A 230 V stone saw without earth needs a body to house its motor and form half its handle. From the motor axis and the metal gear case's face (z 0), where the handle's other half meets it, it takes: three M5 case screws, 51 mm out at 85° and 47.5 mm at 218° and 310°, each in a 7.5 mm recess 2 mm deep; a 1.5 mm baffle at z 0; a 72 mm stator, z 26 to 76, with screws 31 mm out at 45° and 225°; two 20 mm brush holders, z 104, at 0° (forward) and 180°, each locked by an M4 set screw 29.5 mm out; a 25.2 mm rubber bearing cup, z 116.5 to 126.5; and in the handle a 34 x 16 x 17 mm switch, 18 x 14.5 x 8.5 mm capacitor, 7 mm cord with its clamp on two 3.5 mm screws 18 mm apart, and four 4.2 mm screws into the other half. It bears 150 N and draws cooling air; 60,000 yearly.

With no earth, the body itself must insulate the hand from the motor, so it is moulded in flame-retardant PA6-GF30 with walls of about 2.5 mm. Barrel and half handle are one piece, and the 150 N reaches the case screws without crossing a joint.

Collars 7.3 mm across stand 1.6 mm into the case's recesses and centre the motor.

Four ribs grip the stator with 0.08 mm of squeeze on the diameter and leave the space between them for air. Two bosses behind it take its screws.

Flat webs carry the brush holders, whose bores run out through the sides so that brushes can be changed from outside. A channel along each side leads the brush wires toward the gear case.

Air enters at the far end through slots 3.5 mm wide, too narrow for a finger. Crossed ribs in the handle cradle the switch and capacitor.

The model, in CadQuery:

```python
"""Motor housing, about the motor axis. The gear case's face, the brief's z 0, is at z 54 here (JOINT_Z)."""

import cadquery as cq
from math import atan2, cos, degrees, hypot, radians, sin, tan


def polar(r, angle, about=(0, 0)):
    return about[0] + r * cos(radians(angle)), about[1] + r * sin(radians(angle))


def place(x=0, y=0, z=0, turn=0):
    return cq.Location((x, y, z), (0, 0, 1), turn)


WALL = 2.5
DRAFT = 1
BEARINGS = {"6002": (15, 32, 9), "606": (6, 17, 6), "629": (9, 26, 8), "608": (8, 22, 7)}
MODULE = 0.8
PINION_TEETH = 18
GEAR_TEETH = 37
HELIX = 22
MOTOR_ANGLE = 82
FACE_MODULE = MODULE / cos(radians(HELIX))
MOTOR_AT = polar(FACE_MODULE * (PINION_TEETH + GEAR_TEETH) / 2, MOTOR_ANGLE)
STACK_Z = 80
STACK_L = 50
STATOR_R = 36
WINDING_END = 18
STATOR_TURN, STATOR_SCREW_R, STATOR_FIT = 45, 31, 0.08
STATOR_SCREWS = [polar(STATOR_SCREW_R, STATOR_TURN + a) for a in (0, 180)]  # between the poles, clear of the coils
COMMUTATOR_Z = STACK_Z + STACK_L + WINDING_END
COMMUTATOR_L = 16
CREEPAGE = 8
SLEEVE_END = COMMUTATOR_Z + COMMUTATOR_L + CREEPAGE
REAR_Z = SLEEVE_END + 0.5
CUP_MOUTH = 2
WAVE_WASHER = (21, 16, 1)
CUP_L = BEARINGS["608"][2] + WAVE_WASHER[2]
BRUSH_Z = 158
HOLDER_R = 20
WEB_R = 22.6
HOLDER_D = 20
HOLDER_FLANGE = 22.5
SET_SCREWS, SET_SCREW_L = [(29.5, 0), (-29.5, 0)], 12  # lock the brush holders
SET_SCREW_Z = BRUSH_Z + HOLDER_D / 2 - 0.1 + SET_SCREW_L
JOINT_Z = 54
LUG_D = 10
LUG_H = 8
LOW_LUG_R = 47.5
LOW_LUGS = (218, 310)
REGISTER_D, REGISTER_L = 7.5, 2  # centres the housing at each screw
CASE_SCREWS = [polar(51, 85), *(polar(LOW_LUG_R, a) for a in LOW_LUGS)]
BARREL_R, BARREL_END, BAND_X, BAND_W, BAND_END_R = 42, 182.5, 47, 33, 14.5
VENT_W, VENT_PITCH, VENT_Z = 3.5, 5.8, BARREL_END - 9
BARREL_TOP = [(42.5, 75), (39.6, 128), (29.5, BARREL_END + 1)]
HANDLE = place(-MOTOR_AT[0], -MOTOR_AT[1], JOINT_Z, 25)  # the seam's plane, raked back about the spindle
POST_FRONT, POST_BACK, POST_HALF, POST_DOME = [(57, 21), (56.5, 90), (32, 147)], [(11, 151), (35.5, 90), (23, 38)], 16, (-35, 66)
GRIP = [((29, 144.5), (42, 107), (10.5, 1, 8)), ((17, 142), (27, 104.5), (13.5, 1, 10)), ((5, 138.5), (11, 101), (15, 1, 13)),
        ((-10, 137.5), (-5, 96.5), (16.5, 1, 15)), ((-27, 135), (-21, 93.5), (17, 1, 15)), ((-43, 129), (-33, 94), (16.5, 1, 14)),
        ((-57, 123), (-42, 94), (16, 2, 11)), ((-72, 118), (-47, 92.5), (15.5, 3, 6.5)), ((-82, 99), (-50, 88), (15.5, 4, 4.5)),
        ((-76, 76), (-50, 80), (15.5, 4, 4)), ((-64, 54), (-42, 66), (15, 4, 4)), ((-45, 34), (-28, 52), (15, 3.5, 4)),
        ((-22, 20), (-11, 42), (15, 3, 4))]
PAD_H, PAD_NOTCHES = 0.7, [(-6, 137), (-22, 135), (-36, 131), (-48, 127)]
POST_PAD, PAD_POINT = [(66, 91), (30, 111), (10, 155), (66, 155)], [(66, -2), (101, 13), (101, -2)]
GRIP_PAD = [(36, 116), (2, 118.5), (-16, 117), (-31, 113), (-43, 108.5)]
HANDLE_SEAT, HANDLE_SCREWS = 5, [(50, 84), (-9, 127), (-58, 112), (-46, 52)]
SWITCH, SWITCH_BOX, SWITCH_MID = place(26, 116, turn=10), (34, 16, 17), place(-10, 2.5)
TRIGGER_X = -5
TRIGGER_L = 20
TRIGGER_W = 13
CORD_AT = (-65, 93)
CORD_D = 7
CORD_HOLE = 13
CORD_SEAT = 11
CORD_BOSS = 9.5
LEAD_ANGLE = 58
LEAD_NOTCH = 8
LOAD_BLOCK = (7, 9, 15)
LOAD_BLOCK_AT = place(10.5, 2.5)
CAPACITOR, CAPACITOR_BOX = SWITCH * place(-12.5, 15), (14.5, 8.5, 18)
CORD_ANGLE = 34
CORD_Z = -6
CORD_PLANE = place(*CORD_AT, turn=CORD_ANGLE)
CLAMP_X = 31
CLAMP_Z = -4
CLAMP = CORD_PLANE * place(CLAMP_X, 0, CLAMP_Z)
CLAMP_PITCH = 18
CLAMP_W = 8
CLAMP_T = 3.2
CLAMP_SPIGOT = (6.2, 1.2)
CLAMP_BED = CORD_Z - CLAMP_Z + CORD_D / 2
LEAD_D, TRAP_W, TRAP_T = 2.2, 2, 2  # a trap is a slot that grips the leads which are pressed into it
POST_TRAPS = [(41.3, 94, 6), (51, 58, 8.5)]  # the deeper of the two leads in each
WEB_TRAP, WEB_TRAP_W = (WEB_R + 1.3, 15.2, 152), 2.6  # for a sleeved lead
SPLICE = (39.7, -9.6, 86)
SPLICE_RIB_Y = -5.4


def around(r, count, start=0):
    """Places on a circle about Z, each turned to face outward."""
    return [place(turn=start + k * 360 / count) * place(r) for k in range(count)]


def grid(dx, dy, nx, ny):
    return [place(dx * (i - (nx - 1) / 2), dy * (j - (ny - 1) / 2)) for i in range(nx) for j in range(ny)]


def put(body, *places):
    """A copy of the body at each place."""
    return cq.Workplane().newObject([shape.moved(at) for at in places for shape in body.vals()])


def above(z=0):
    """All the space over a level, for trimming."""
    return cq.Workplane(origin=(0, 0, z)).rect(400, 400).extrude(200)


def turned(*points):
    """Round about Z, from the (radius, z) corners of its section."""
    return cq.Workplane("XZ").polyline(points).close().revolve(360, (0, 0, 0), (0, 1, 0))


def ring(outer, inner, length, z=0):
    return turned((inner / 2, z), (outer / 2, z), (outer / 2, z + length), (inner / 2, z + length))


def peg(d, z0, z1, draft=DRAFT):
    """d across at z0, narrowing toward z1."""
    return turned((0, z0), (d / 2, z0), (d / 2 - abs(z1 - z0) * tan(radians(draft)), z1), (0, z1))


def block(length, width, z0, z1, draft=DRAFT, r=0):
    """length x width at z0, narrowing toward z1."""
    sections = []
    for z, less in ((z0, 0), (z1, abs(z1 - z0) * tan(radians(draft)))):
        s = cq.Sketch().rect(length - 2 * less, width - 2 * less)
        if r:
            s = s.vertices().fillet(r - less)
        sections.append(s.moved(cq.Location((0, 0, z))))
    return cq.Workplane().placeSketch(*sections).loft(ruled=True)


def post(inset):
    """One side of the handle's front post, from a little behind the seam."""
    dome = (
        cq.Workplane("XZ")
        .moveTo(118, -5)
        .lineTo(0, -5)
        .lineTo(0, POST_HALF - inset)
        .lineTo(84, POST_HALF - inset)
        .tangentArcPoint((118, -5), relative=False)
        .close()
        .revolve(360, (0, 0, 0), (0, 1, 0))
    )
    outline = (
        cq.Workplane(origin=(0, 0, -1.5))
        .moveTo(*POST_FRONT[0])
        .threePointArc(*POST_FRONT[1:])
        .lineTo(*POST_BACK[0])
        .threePointArc(*POST_BACK[1:])
        .close()
        .val()
    )
    face = cq.Face.makeFromWires(outline)
    outline = face.fillet2D(6.5, face.Vertices()).outerWire()
    if inset:
        outline = outline.offset2D(-inset)[0]
    p = (
        cq.Workplane(origin=(0, 0, -1.5))
        .add(outline)
        .toPending()
        .extrude(POST_HALF + 3, taper=8)
        .intersect(put(dome, place(*POST_DOME, turn=180)))
    )
    if inset < WALL:
        p = p.edges().filter(lambda e: e.BoundingBox().zmin > 0).fillet(3 - inset)
    return p


def grip(inset):
    """One side of the grip and its heel, from a little behind the seam."""
    rails = [cq.Edge.makeSpline([cq.Vector(*point) for point in points], parameters=list(range(len(GRIP))))
             for points in zip(*GRIP)]
    sections, steps = [], 2 * len(GRIP) - 2
    for step in range(steps + 1):
        outer, inner, shape = (rail.positionAt(step / 2, mode="parameter") for rail in rails)
        half, crown, r = shape.toTuple()
        across = inner - outer
        a, b = inset, across.Length - inset
        plane = cq.Plane(outer, across, across.cross(cq.Vector(0, 0, 1)))
        corners = [(a, -1), (a + crown, half - inset), (b - crown, half - inset), (b, -1)]
        side = cq.Wire.makePolygon([plane.toWorldCoords(corner) for corner in corners]).fillet(r - inset)
        skin = cq.Edge.makeSpline([side.positionAt(k / 14) for k in range(15)], parameters=list(range(15)))
        sections.append(cq.Wire.assembleEdges([skin, cq.Edge.makeLine(skin.endPoint(), skin.startPoint())]))
    return cq.Workplane(obj=cq.Solid.makeLoft(sections))


def handle_half():
    post_pad = (
        cq.Workplane(origin=(0, 0, -20))
        .polyline(POST_PAD)
        .close()
        .extrude(40)
        # runs down the front to a point on the seam
        .union(cq.Workplane("YZ", origin=(50, 0, 0)).polyline(PAD_POINT).close().extrude(16))
        .intersect(post(-PAD_H))
    )
    notches = cq.Workplane(origin=(0, 0, -0.5)).pushPoints(PAD_NOTCHES).ellipse(9.5, 3.5, 110).extrude(20)
    grip_pad = (
        cq.Workplane(origin=(0, 0, -0.5))
        .spline(GRIP_PAD)
        .lineTo(-68, 132)
        .lineTo(0, 155)
        .lineTo(25, 150)
        .close()
        .extrude(20)
        .cut(notches)
        .intersect(grip(-PAD_H))
    )
    return grip(0).union(grip_pad).union(post(0).union(post_pad)).intersect(above())


def handle_room():
    """Inside either half, with the crossed ribs that cradle switch and capacitor."""
    middle = SWITCH * SWITCH_MID
    ribs = (
        put(block(SWITCH_BOX[0] + 15, 2, 18, 3), middle * place(5, 0))
        .union(put(block(2, 50, 18, 3), middle * place(-12, 0)))
        .union(put(block(2, 28, 18, 6), middle * place(7, 19)))  # takes the pull on the trigger, and lets the capacitor's leads by
        .union(put(block(19, 2, 18, 6), CAPACITOR))
        .union(put(block(2, 10, 18, 3), CAPACITOR * place(0, 5)))
    )
    for at, (length, width, height) in ((middle, SWITCH_BOX), (SWITCH * LOAD_BLOCK_AT, LOAD_BLOCK), (CAPACITOR, CAPACITOR_BOX)):
        ribs = ribs.cut(put(cq.Workplane().box(length + 0.2, width + 0.2, height), at))
    return post(WALL).union(grip(WALL)).cut(ribs)


def clamp_spigot():
    """On each of the cord clamp's bosses; it locates the clamp before the screws go in."""
    return peg(CLAMP_SPIGOT[0], 0, -CLAMP_SPIGOT[1], 10)


def clamp_seat():
    """Two screw bosses, tied to the wall, and a rib between them on which the cord lies."""
    boss = (
        peg(CLAMP_W, 18 - CLAMP_Z, 0)
        .union(clamp_spigot())
        .union(put(block(8, 1.8, 18 - CLAMP_Z, 1 - CLAMP_Z), place(6, 0)))
    )
    seat = block(2.2, CLAMP_PITCH, 18 - CLAMP_Z, CLAMP_BED, 0.5).union(put(boss, *around(CLAMP_PITCH / 2, 2, 90)))
    return put(seat, CLAMP)


def trap(width, depth):
    """A slot for leads along X, the deepest on the origin, with a flared mouth at -depth."""
    floor, neck = width / 2 - 0.1, width / 2
    side = [(neck + 0.7, -depth - 0.1), (neck, 1.2 - depth), (floor, LEAD_D / 2)]
    return (
        cq.Workplane("YZ", origin=(-1.5, 0, 0))
        .polyline(side + [(-y, z) for y, z in reversed(side)])
        .close()
        .extrude(3)
        .edges("|X and >Z")
        .fillet(0.6)
    )


def trigger_window():
    return put(block(TRIGGER_L + 1.2, 16, -1, TRIGGER_W / 2 + 0.4), SWITCH * place(TRIGGER_X, -15))


def barrel(inset):
    """The motor's shell, with a wire channel along each side that ends round a brush cap."""
    r, end = BARREL_R - inset, BARREL_END - inset
    w, tip, length = BAND_W / 2 - inset, BAND_END_R - inset, BRUSH_Z - JOINT_Z
    lean = radians(1.5)
    band = (
        cq.Workplane(cq.Plane((BAND_X - inset, 0, JOINT_Z), (0, 1, 0), (cos(lean), 0, sin(lean))))
        .moveTo(-tip, length)
        .lineTo(-w, -5)
        .lineTo(w, -5)
        .lineTo(tip, length)
        .tangentArcPoint((-tip, length), relative=False)
        .close()
        .extrude(-20)
        .faces(">X")
        .edges()
        .fillet(3.5 - inset)
    )
    top = [(y - inset, z) for y, z in BARREL_TOP]
    side = (
        cq.Workplane("XZ")
        .moveTo(r - 3.5, end)
        .lineTo(0, end)
        .lineTo(0, JOINT_Z - 1)
        .lineTo(r, JOINT_Z - 1)
        .lineTo(r - 1.2, 120)
        .tangentArcPoint((r - 3.5, end), relative=False)
        .close()
        .revolve(360, (0, 0, 0), (0, 1, 0))
    )
    return (
        cq.Workplane("YZ", origin=(-50, 0, 0))
        .moveTo(*top[0])
        .threePointArc(*top[1:])
        .lineTo(-50, BARREL_END + 1)
        .lineTo(-50, 50)
        .lineTo(50, 50)
        .close()
        .extrude(100)
        .intersect(side)
        .edges("%BSPLINE")
        .fillet(20 - inset)  # blends the sloping top in
        .faces(">Z")
        .edges()
        .fillet(6 - inset)
        .union(put(band, *around(0, 2)))
    )


def vents():
    return put(block(VENT_W, 8, BARREL_END - WALL - 0.5, BARREL_END + 1, 3, r=1.5), *grid(VENT_PITCH, 40, 6, 2))


def edge_vents():
    """Air inlets that run round the end's edge behind each brush cap; the middle ones stop short of the set screw."""
    return [put(block(length, VENT_W, BARREL_END + 1, VENT_Z, r=1.5), *grid(80, apart, 2, 2))
            for length, apart in ((27, 3 * VENT_PITCH), (11.5, VENT_PITCH))]


def brush_bore(end):
    return put(peg(HOLDER_D + 0.3, WEB_R - 0.5, end, 0), cq.Location((0, 0, BRUSH_Z), (0, 1, 0), 90))


def housing_openings():
    """Air inlets, trigger, cord, and the leads' way from the handle to the motor."""
    return [vents(), put(trigger_window(), HANDLE), put(peg(CORD_HOLE, CORD_SEAT - 1, 21, 0.5), HANDLE * place(*CORD_AT)),
            put(block(7, LEAD_NOTCH, JOINT_Z - 1, JOINT_Z + 11, 3), place(turn=LEAD_ANGLE) * place(BARREL_R - 1, 0))]


floor, stack_end, web_edge = BARREL_END - WALL, STACK_Z + STACK_L, BRUSH_Z - 12.5

# ribs that lead the stator in, grip it all along and seat it
stator_rib = (
    put(block(10, 3.4, floor, STACK_Z - 3, 0.5), place(STATOR_R + 2))
    .cut(peg(2 * STATOR_R - STATOR_FIT, STACK_Z - 3, stack_end, 0))
    .cut(peg(2 * STATOR_R + 2, STACK_Z - 3, STACK_Z + 1, 20))
)
# bosses for the stator screws, tied to the wall
stator_boss = peg(9.6, floor, stack_end, 0.6).union(put(block(12, 5.5, floor, stack_end, 0.5), place(6, 0)))
# a trap keeps each brush lead off the armature, and a rib in its channel holds its splice
web_trap = put(trap(WEB_TRAP_W, WEB_TRAP[2] - web_edge), place(*WEB_TRAP))
splice_rib = put(block(9, 2.5, BRUSH_Z + 12, SPLICE[2] - 2, 0.5), place(BAND_X - 4, SPLICE_RIB_Y))
motor_room = (
    barrel(WALL)
    .cut(put(stator_rib, *around(0, 4, 45)))
    .cut(put(stator_boss, *around(STATOR_SCREW_R, 2, STATOR_TURN)))
    .cut(put(block(2.8, 70, floor, web_edge, 0.5), *around(WEB_R + 1.3, 2)))  # webs that carry the brush holders
    .union(put(web_trap, *around(0, 2)))
    .cut(put(splice_rib, *around(0, 2)))
    .cut(put(block(10.6, 8.4, floor, BRUSH_Z + 8, r=2), *around(SET_SCREWS[0][0] - 1, 2)))
    # ledges that keep the holders' flanges square
    .cut(put(block(3.6, 2.5, floor, BRUSH_Z + HOLDER_FLANGE / 2 + 0.1), *grid(HOLDER_R + WEB_R + 1, 17, 2, 2)))
    .cut(turned((12.4, floor), (15.2, floor), (15, REAR_Z - CUP_MOUTH), (12.5, REAR_Z - CUP_MOUTH)))
    .union(peg(24.8, floor, REAR_Z + CUP_L))
)

grip_room = (
    handle_room()
    .cut(put(peg(12.6, 18, -2), *(place(*at) for at in HANDLE_SCREWS)))
    .cut(put(peg(CORD_HOLE + 6, 18, CORD_SEAT), place(*CORD_AT)))
    .cut(clamp_seat())
)
for at in POST_TRAPS:  # ribs across the post keep the field leads below the seam
    depth = at[2] - 0.5
    rib = put(block(TRAP_T, 24, 18 - depth, -depth), place(0, -4)).cut(trap(TRAP_W, depth))
    grip_room = grip_room.cut(put(rib, place(*at, turn=90)))
grip_room = (
    put(grip_room, HANDLE)
    .cut(peg(2 * BARREL_R + 2.6, JOINT_Z + 18, JOINT_Z - 2))
    .cut(block(2 * BAND_X + 1, BAND_W + 1, JOINT_Z + 18, JOINT_Z - 2, r=3))
    .cut(put(block(14.6, 22.6, JOINT_Z + 18, JOINT_Z - 2, r=7), place(*CASE_SCREWS[0]) * place(0, -4)))
)

housing = (
    barrel(0)
    .intersect(above(JOINT_Z))
    .union(put(handle_half(), HANDLE))
    .union(put(peg(CORD_HOLE + 5, CORD_SEAT, CORD_SEAT + CORD_BOSS), HANDLE * place(*CORD_AT)))
)
for x, y in CASE_SCREWS:
    housing = housing.union(
        cq.Workplane(origin=(0.9 * x, 0.9 * y, JOINT_Z))
        .slot2D(0.2 * hypot(x, y) + LUG_D + 0.5, LUG_D + 0.5, degrees(atan2(y, x)))
        .extrude(LUG_H, taper=DRAFT)
    )

case_screws = [place(*at) for at in CASE_SCREWS]
stator_screws = [place(*at) for at in STATOR_SCREWS]
set_screws = [place(*at) for at in SET_SCREWS]
handle_screws = [HANDLE * place(*at) for at in HANDLE_SCREWS]
clamp_screws = [HANDLE * CLAMP * at for at in grid(0, CLAMP_PITCH, 1, 2)]
housing = (
    housing
    .cut(motor_room)
    .cut(grip_room)
    .union(put(clamp_seat().cut(above()), HANDLE))  # stands into the cover
    .cut(peg(2 * (BARREL_R - WALL + 1), JOINT_Z, JOINT_Z + 1.5))  # rebate for the baffle
    .cut(put(peg(5.6, JOINT_Z + LUG_H, JOINT_Z), *case_screws))
    .union(put(ring(REGISTER_D - 0.2, 5.4, 0.4 - REGISTER_L, JOINT_Z), *case_screws))
    .cut(put(peg(11, JOINT_Z + 20, JOINT_Z + LUG_H), case_screws[0]))
    # cored from both sides
    .cut(put(block(7.5, 3.4, JOINT_Z, JOINT_Z + LUG_H - WALL, 2, r=1), case_screws[0] * place(0.5, -6.8)))
    .cut(put(block(9, 7, JOINT_Z + 20, JOINT_Z + LUG_H, r=1), case_screws[0] * place(0.3, -5.3)))
    .cut(put(peg(3.4, stack_end, stack_end + 15.6, 0.5), *stator_screws))
    .cut(put(peg(6, BARREL_END, stack_end + 18), *stator_screws))
    .cut(put(peg(4.6, BARREL_END, SET_SCREW_Z), *set_screws))
    .cut(put(peg(3.6, SET_SCREW_Z, BRUSH_Z + 8, 0.6), *set_screws))
    .cut(put(turned((0, 0), (4.4, 0), (4.35, 1.5), (2.25, 1.5), (2.3, HANDLE_SEAT), (4.2, HANDLE_SEAT), (4.5, 20), (0, 20)),
             *handle_screws))
    .cut(put(peg(3.6, -CLAMP_T, 0, 0.5), *clamp_screws))
    .cut(put(peg(2.8, 0, 15, 0.5), *clamp_screws))
    .cut(put(brush_bore(BAND_X), *around(0, 2)))
)
for opening in [*housing_openings(), *edge_vents()]:
    housing = housing.cut(opening)

result = housing
```
